A raise borer's hollow spindle hangs from this nut, which passes up to 4,300 kN of pull into the hub of the gear wheel below. The spindle has an M200 × 6 thread, full from 5 to 104 mm above the hub's face. The nut stands in a recess of the wheel, 296 mm wide and 70 mm deep, and the hub's bore is 231 mm. The shaft washer of a second thrust bearing, 263 mm outside, rests on top about 110 mm above the hub, and that height sets the bearing's end play. The nut runs in gear oil, must not work loose, and has to be tightened with the wheel in place. One goes in each machine, 12 a year.

The thread sets the height. Sixteen turns bear, and with 3.25 mm of flank depth the pull presses 134 MPa on them. The nut is turned from 42CrMo4 and hardened to 34 HRC.

Its outside is 290 mm, which leaves 3 mm all round in the recess. The foot, 286 mm inside its chamfer, presses 4,300,000 / 22,300 = 193 MPa on the hub. The same width supports the bearing washer on top right out to its edge.

The nut is turned 112.5 mm high, and its top is faced to suit at assembly. That is easier than shimming the bearing. At nominal sizes the finished height is 110.5 mm, but a nut turned to that has nothing on it to face off: one that proves too low gives too much end play and can't be mended. The height tolerances of the two thrust bearings can alone leave it over 1 mm too low, so 2 mm is left on. The top's chamfer is 4 mm deep, and 2 mm of it remains after facing at nominal sizes.

Four holes for a pin spanner and a radial M12 set screw lie 90 mm up, with their centres 20 mm above the wheel's face, so both can be reached once the wheel is on. The set screw locks the thread.

CAD program (FreeCAD, mm):

```python
"""Spindle nut. Carries the pull into the wheel's hub; its top is faced to suit at assembly, which sets the end play."""

import math
import FreeCAD as App
import Part
from FreeCAD import Vector

POINT = 0.3
RIGHT = Vector(1, 0, 0)


def ring_of(pcd, count, first=0.0):
    """Places on a bolt circle."""
    return [(pcd / 2 * math.cos(a), pcd / 2 * math.sin(a)) for a in (math.radians(first + 360 * k / count) for k in range(count))]


DECK_Z = 1481
PAD_TOP = 1880
MAIN_THRUST, PILOT_THRUST = (280, 520, 145), (180, 300, 73)  # 29456 and 29336: bore, outside, width; the first lasts 4700 hours at full pull and 5.5 rpm
END_PLAY = 0.5
THRUST_Z = DECK_Z - 20
WHEEL_W = 190
WHEEL_RECESS = (456, 30)
NUT_RECESS = (296, 70)
WHEEL_Z = THRUST_Z + MAIN_THRUST[2] - WHEEL_RECESS[1]
WHEEL_TOP = WHEEL_Z + WHEEL_W
NUT_Z = WHEEL_TOP - NUT_RECESS[1]
NUT_TOP = PAD_TOP - END_PLAY - PILOT_THRUST[2]
NUT_D = 290
NUT_THREAD = 200
NUT_SCREW_Z = NUT_RECESS[1] + 20
NUT_FACING = 2  # left on the nut's top, to be faced off at assembly


def counterbored(d, depth, at, normal):
    """A seat in a bore; its shoulder has the boring head's lead."""
    shoulder = at - normal * depth
    seat = Part.makeCylinder(d / 2, depth + 1, shoulder, normal)
    return seat.fuse(Part.makeCone(d / 2, 0, POINT * d, shoulder, normal * -1))


h = NUT_TOP - NUT_Z + NUT_FACING
top_chamfer = 2 + NUT_FACING

body = Part.makeCylinder(NUT_D / 2, h - 2 - top_chamfer, Vector(0, 0, 2))
body = body.multiFuse([
    Part.makeCone(NUT_D / 2 - 2, NUT_D / 2, 2),
    Part.makeCone(NUT_D / 2, NUT_D / 2 - top_chamfer, top_chamfer, Vector(0, 0, h - top_chamfer)),
])
part = body.cut(Part.makeCylinder(NUT_THREAD / 2, h + 2, Vector(0, 0, -1)))

part = part.cut(Part.makeCylinder(6, NUT_D / 2 - 90 + 1, Vector(90, 0, NUT_SCREW_Z), RIGHT))
for x, y in ring_of(NUT_D, 4, 45):  # for a pin spanner
    part = part.cut(counterbored(14, 14, Vector(x, y, NUT_SCREW_Z), Vector(x, y, 0).normalize()))

result = part.removeSplitter()
Part.show(result)
```
